- Upper half of a telescopic tripod leg; three per stand, 300,000 a year.
- Datum: pivot pin axis; x runs down the leg, z outward.
- Pivot: coiled pin, 3 mm nominal, 12 long, in a hub slot 6.3 mm wide at its roof. The roof is 4 mm above the pin and reaches about 5.6 mm outward from it. The leg must stop at 54° from vertical.
- Lower leg: 17.6 mm wide, top at z = 1.9 with 1.6 mm chamfers; slides 44 mm. A window right through it, 6 mm wide at its narrowest, runs along its middle from x = 90 to 146 when extended.
- Its lock button, 9.6 mm diameter, stands at x = 80 when extended, with a thumb rest back to x = 71. Two side teeth, 3 long and 13 across, rise to z = 3.4 and drop 1.8 when pressed. Lock at least every 15 mm.
- Cover: meets this part at z = -3.5, x = 9 to 103, 22.5 wide. It has 1 × 1 mm steps at y = ±9.5, x = 15 to 100, and 2.2 mm tapping screws at x = 17 and 96, from bosses ending at z = -4.7.
- Worst load: 17 N upward at the foot, 119 mm horizontally from the pin.

The foot load bends the leg hardest where the button's slot opens the roof. There, 1.6 N m on a section modulus of roughly 40 mm³ gives about 40 MPa, ignoring the cover. That is too close to the yield of ABS, so I use glass-filled nylon.

An open channel, 18 mm wide with its roof at z = 2.1, guides the lower leg and leaves the mould in a straight pull. Only the pin's eye needs a side pin. The eye is 2.98 mm, so the coiled pin grips it.

The 6 mm tongue carries a flat set at the splay angle, which lands on the hub slot's roof. A shoulder 25.5 mm wide joins the tongue to the 22.5 mm channel.

The 10 mm slot runs from x = 26 to 84.8, and its end stops the button at full reach. Five notches, 11 mm apart and 1.3 mm deep, take the teeth and leave 1.1 mm of roof above. Two bosses hold the cover's screws, and shallow seats take its steps.

The model, in CadQuery:

```python
"""Upper leg."""

from math import atan2, cos, radians, sin, tan
import cadquery as cq

DRAFT = 1
PLAY = 0.2  # between mouldings that slide, nest or latch
SPLAY = 54
TONGUE_W, TONGUE_R, STOP_L = 6, 4, 5.9
PIN_D = 3
PIN_TIGHT = 0.02
EYE_R = 3.7
SHOULDER_X, SHOULDER_W, CROWN_Z, WAIST_X = 9, 25.5, 6, 28
UPPER_END, UPPER_W, TOP_Z, SEAM_Z, KEEL_Z, END_BOW = 106, 22.5, 4.5, -3.5, -8, 3
BORE_W = 18
ROOF_Z = 2.1
STEP = 1
COVER_SCREWS = [(17, 0), (96, 0)]
COVER_BOSS_Z = KEEL_Z + 3.3
REACH, STROKE, SLOT_W = 154, 44, 10
BUTTON_X = 80
BUTTON_D = SLOT_W - 2 * PLAY
THUMB_L = 9
NOTCHES = 5
NOTCH_H = 1.3
TOOTH_L = 3
TOOTH_SPAN = 13


def post(d, z0, z1, at):
    """A drafted pin or hole, full size at z0 and narrower at z1."""
    height = abs(z1 - z0)
    small = d / 2 - height * tan(radians(DRAFT))
    up = 1 if z1 > z0 else -1
    return cq.Workplane(obj=cq.Solid.makeCone(
        d / 2, small, height, pnt=cq.Vector(*at, z0), dir=cq.Vector(0, 0, up)))


def block(length, width, z0, z1, x):
    """Drafted rectangular ribs or pockets."""
    return cq.Workplane("XY", origin=(x, 0, z0)).rect(length, width).extrude(z1 - z0, taper=DRAFT)


def leg_channel(width, top, start, end):
    """The chamfered section that the lower leg and its guide share."""
    channel = block(end - start, width, SEAM_Z, top, (start + end) / 2)
    return channel.faces(">Z").edges("|X").chamfer(1.6)


def cover_steps(grow=0):
    """The two steps that locate the cover; grown, their seats."""
    y = (BORE_W + STEP) / 2
    return (
        cq.Workplane("XY", origin=((SHOULDER_X + UPPER_END) / 2, 0, SEAM_Z))
        .pushPoints([(0, -y), (0, y)])
        .box(UPPER_END - SHOULDER_X - 12 + 2 * grow, STEP + 2 * grow, STEP + grow,
             centered=(True, True, False))
    )


corner, flare = UPPER_END - END_BOW, SHOULDER_W / 2 + 0.8
slot_top, slot_end = BUTTON_X - STROKE - THUMB_L - 1, BUTTON_X + BUTTON_D / 2

# the flare's arc leaves the waist along the leg
run, rise = WAIST_X - SHOULDER_X, flare - UPPER_W / 2
flare_r, half_turn = (run**2 + rise**2) / (2 * rise), atan2(rise, run)
mid_x = WAIST_X - flare_r * sin(half_turn)
mid_y = UPPER_W / 2 + flare_r * (1 - cos(half_turn))
plan = (
    cq.Workplane("XY", origin=(0, 0, SEAM_Z))
    .moveTo(SHOULDER_X, flare)
    .lineTo(SHOULDER_X, -flare)
    .threePointArc((mid_x, -mid_y), (WAIST_X, -UPPER_W / 2))
    .lineTo(corner, -UPPER_W / 2)
    .threePointArc((UPPER_END, 0), (corner, UPPER_W / 2))
    .lineTo(WAIST_X, UPPER_W / 2)
    .threePointArc((mid_x, mid_y), (SHOULDER_X, flare))
    .close()
)

lean = radians(90 - SPLAY)
touch = (-TONGUE_R * sin(lean), TONGUE_R * cos(lean))  # the flat that stops on the slot's roof
nose = (touch[0] + STOP_L * cos(lean), touch[1] + STOP_L * sin(lean))
tongue_draft = (
    cq.Workplane("XY")
    .rect(4 * SHOULDER_X, TONGUE_W)
    .extrude(2 * CROWN_Z, taper=DRAFT)
    .mirror("XY", union=True)
)
tongue = (
    cq.Workplane("XZ", origin=(0, TONGUE_W, 0))
    .circle(EYE_R)
    .extrude(2 * TONGUE_W)
    .polyline([(0, -TONGUE_R), (SHOULDER_X - 2, -TONGUE_R), (SHOULDER_X - 0.5, SEAM_Z), (SHOULDER_X + 1, SEAM_Z),
               (SHOULDER_X + 1, CROWN_Z - 0.5), nose, touch])
    .close()
    .extrude(2 * TONGUE_W)
    .intersect(tongue_draft)
)

shoulder_round = (
    cq.Workplane("YZ", origin=(0, 0, SEAM_Z))
    .ellipse(SHOULDER_W / 2, CROWN_Z - SEAM_Z)
    .extrude(REACH)
)
# the flat face, scooped out of the round shoulder
scoop = (
    cq.Workplane("XZ", origin=(0, UPPER_W, 0))
    .moveTo(REACH, TOP_Z)
    .lineTo(WAIST_X, TOP_Z)
    .tangentArcPoint((SHOULDER_X, CROWN_Z + 0.6), relative=False)
    .lineTo(REACH, CROWN_Z + 0.6)
    .close()
    .extrude(2 * UPPER_W)
)
slot = (
    cq.Workplane("XY", origin=((slot_top + slot_end) / 2, 0, ROOF_Z))
    .slot2D(slot_end - slot_top, SLOT_W)
    .extrude(CROWN_Z)
)
# lock notches
notches = (
    cq.Workplane("XY", origin=(BUTTON_X - STROKE / 2, 0, ROOF_Z))
    .rarray(STROKE / (NOTCHES - 1), 1, NOTCHES, 1)
    .box(TOOTH_L + PLAY, TOOTH_SPAN + 2 * PLAY, 2 * NOTCH_H)
)

leg = (
    plan.extrude(CROWN_Z + 1 - SEAM_Z, taper=DRAFT)
    .intersect(shoulder_round)
    .cut(scoop)
    .union(tongue)
    .cut(leg_channel(BORE_W, ROOF_Z, SHOULDER_X + 3, REACH))
    .cut(slot)
    .cut(notches)
    .cut(cover_steps(PLAY / 2))
)
for screw in COVER_SCREWS:  # the second boss stands in the lower leg's window
    leg = leg.union(post(4.8, ROOF_Z, COVER_BOSS_Z, screw))
    leg = leg.cut(post(1.9, COVER_BOSS_Z, ROOF_Z, screw))
leg = leg.cut(block(6, 1.8, -TONGUE_R, ROOF_Z, SHOULDER_X - 2))  # cores the tongue
pin_hole = (
    cq.Workplane("XZ", origin=(0, TONGUE_W, 0))
    .circle((PIN_D - PIN_TIGHT) / 2)
    .extrude(2 * TONGUE_W)
)
leg = leg.cut(pin_hole)

result = leg
```
